Under the turning turret of a robot, one part must strike a crushable steel cup on the base at either end of the waist's travel. The turret's underside has a seat 104.3 mm wide and 24 deep, which starts 183 mm from the waist axis and is open to the front, with two M12 threads 201 mm in front of that axis, 36 mm to either side of the middle; the cups, 34 mm across, are centred at radius 201 mm, 24 mm below that underside, and the base's top lies 46 mm below it. A cup folds at about 82 kN, from either side, and the part must stay whole and come out with the turret in place; 300 robots a year need one each.

The cup is meant to yield, so the dog must not. A peg 36 mm along the radius and 26 mm thick spans the cup's 34 mm. At its root, 24 mm above the blow, it sees 82,000 × 24 / (36 × 26² / 6) = 485 MPa. Mild steel would bend, so I mill the dog from quenched and tempered 42CrMo4, which yields at about 650 or more in this size. The 485 leaves out the notch: if the peg met the flange in a sharp corner, a blow could start a crack there. So the root has a 5 mm radius on both struck sides. Where it starts, 19 mm above the blow, the peg sees 82,000 × 19 / (36 × 26² / 6) = 384 MPa, and the radius raises that about 1.6 times, to 615, just below yield; 4 mm would give 404 × 1.7 = 690. There is room for 5, as it ends 8 mm short of the screw heads' bores and starts 2 mm above the cup. It runs straight through the peg's 36 mm, so the peg's upright edges stay square and are only deburred.

The flange is 104 × 36 mm and fills the seat's 24 mm depth, so the seat's flanks take the side load and not the screws. These only stop it from tipping: 82 × 36 / 88 = 34 kN on one M12.

Their heads are sunk 12.5 mm into the flange from below. Rear corners of 11 mm match the milled seat, and the dog slides out forwards. The peg ends 6 mm above the base.

CAD program (build123d, mm):

```python
"""Stop dog.

The flange's upper face lies on z = 0, 24 mm above the turret's underside. The origin is 201 mm in front of the waist axis, and +X points back to that axis.
"""

import math
from functools import cache
from typing import NamedTuple
from build123d import *

STOCK = 3
CLEARANCE = {3: 3.4, 4: 4.5, 5: 5.5, 6: 6.6, 8: 9, 10: 11, 12: 13.5}
HEAD = {3: 5.5, 4: 7, 5: 8.5, 6: 10, 8: 13, 10: 16, 12: 18}
STOP_R = 201
TURRET_Z = 221
DOG_PEG, DOG_Z = (36, 26), 184
DOG_FLANGE, DOG_THICK, DOG_SCREW_Y = 104, 24, 36  # it lies in a seat that is open to the front, and slides out there
DOG_ROOT = 5  # radius between the peg's struck sides and the flange
WAYS = {"+X": (1, 0, 0), "-X": (-1, 0, 0), "+Y": (0, 1, 0), "-Y": (0, -1, 0), "+Z": (0, 0, 1), "-Z": (0, 0, -1)}
CUT = Mode.SUBTRACT


def facing(way, at=(0, 0, 0), turn=0):
    """The place at a point whose Z looks that way; a slanted way is given as a vector."""
    normal = Vector(WAYS.get(way, way))
    across = Vector(0, 1, 0) if abs(normal.X) > 0.5 else Vector(1, 0, 0)
    return Plane(at, across - normal * across.dot(normal), normal).location * Rot(0, 0, turn)


def outline(points, radius=0):
    """A polygon; a corner's third number is its own radius."""
    if sum(a[0] * b[1] - a[1] * b[0] for a, b in zip(points, [*points[1:], points[0]])) < 0:
        points = points[::-1]
    radii = [p[2] if len(p) > 2 else radius for p in points]
    with BuildSketch() as sketch:
        Polygon(*[p[:2] for p in points], align=None)
        for point, r in zip(points, radii):
            if r:
                fillet(sketch.vertices().sort_by_distance((*point[:2], 0))[0], r)
    return sketch.face()


def spun(profile):
    """A profile of (diameter, z) turned about Z."""
    with BuildPart() as part:
        with BuildSketch(Plane.XZ):
            add(outline([(p[0] / 2, *p[1:]) for p in profile]))
        revolve(axis=Axis.Z)
    return part.solid()


class Holes(NamedTuple):
    """Drilled holes, d to the depth; they may be tapped, reamed, counterbored (diameter, depth) or countersunk."""
    name: str
    way: str
    points: list
    d: float
    depth: float
    tap: int = 0
    thread: float = 0
    ream: bool = False
    bore: tuple = ()
    sink: float = 0
    flat: bool = False
    above: float = 0

    def solids(self):
        wall = [(0, -self.depth - (0 if self.flat else self.d / 2 * math.tan(math.radians(20)))), (self.d, -self.depth)]
        mouth = self.tap or self.d
        if self.tap:
            wall += [(self.d, -self.thread), (self.tap, -self.thread)]
        if self.bore:
            wall += [(mouth, -self.bore[1]), (self.bore[0], -self.bore[1])]
            mouth = self.bore[0]
        if self.sink:
            wall += [(mouth, (mouth - self.sink) / 2), (self.sink, 0)]
            mouth = self.sink
        tool = spun([*wall, (mouth, self.above + 0.01), (0, self.above + 0.01)])
        return [facing(self.way, point) * tool for point in self.points]


def through(name, way, points, size, depth, **more):
    return Holes(name, way, points, CLEARANCE[size], depth + 1, **more)


def machine(cuts):
    for cut in cuts:
        add(cut.solids(), mode=CUT)


DOG_AT = (-STOP_R, 0, TURRET_Z + STOCK + DOG_THICK)
DOG_SCREWS = [(-STOP_R, y, DOG_AT[2]) for y in (-DOG_SCREW_Y, DOG_SCREW_Y)]
DOG_OUTLINE = outline([(x * DOG_PEG[0] / 2, y * DOG_FLANGE / 2, radius) for x, y, radius in ((-1, -1, 2), (1, -1, 11), (1, 1, 11), (-1, 1, 2))])
DOG_LONG, DOG_HALF = DOG_AT[2] - DOG_Z, DOG_PEG[1] / 2
DOG_INSIDE = DOG_HALF + 2 * DOG_ROOT  # half the width of the peg's head, which lies within the flange
# The peg with its root, as (y, z); its upright edges are deburred
DOG_SECTION = facing("+X", (-DOG_PEG[0] / 2, 0, 0)) * outline([
    (-DOG_HALF, -DOG_LONG), (DOG_HALF, -DOG_LONG), (DOG_HALF, -DOG_THICK, DOG_ROOT), (DOG_INSIDE, -DOG_THICK),
    (DOG_INSIDE, -DOG_THICK / 2), (-DOG_INSIDE, -DOG_THICK / 2), (-DOG_INSIDE, -DOG_THICK), (-DOG_HALF, -DOG_THICK, DOG_ROOT)])
DOG_HOLES = through("screws", "-Z", [(0, y, -DOG_THICK) for _, y, _ in DOG_SCREWS], 12, DOG_THICK, bore=(HEAD[12] + 2, 12.5))


@cache
def make_stop_dog():
    with BuildPart() as part:
        extrude(DOG_OUTLINE, amount=-DOG_THICK)
        extrude(DOG_SECTION, amount=DOG_PEG[0])
        machine([DOG_HOLES])
    return part.part


result = make_stop_dog()
```
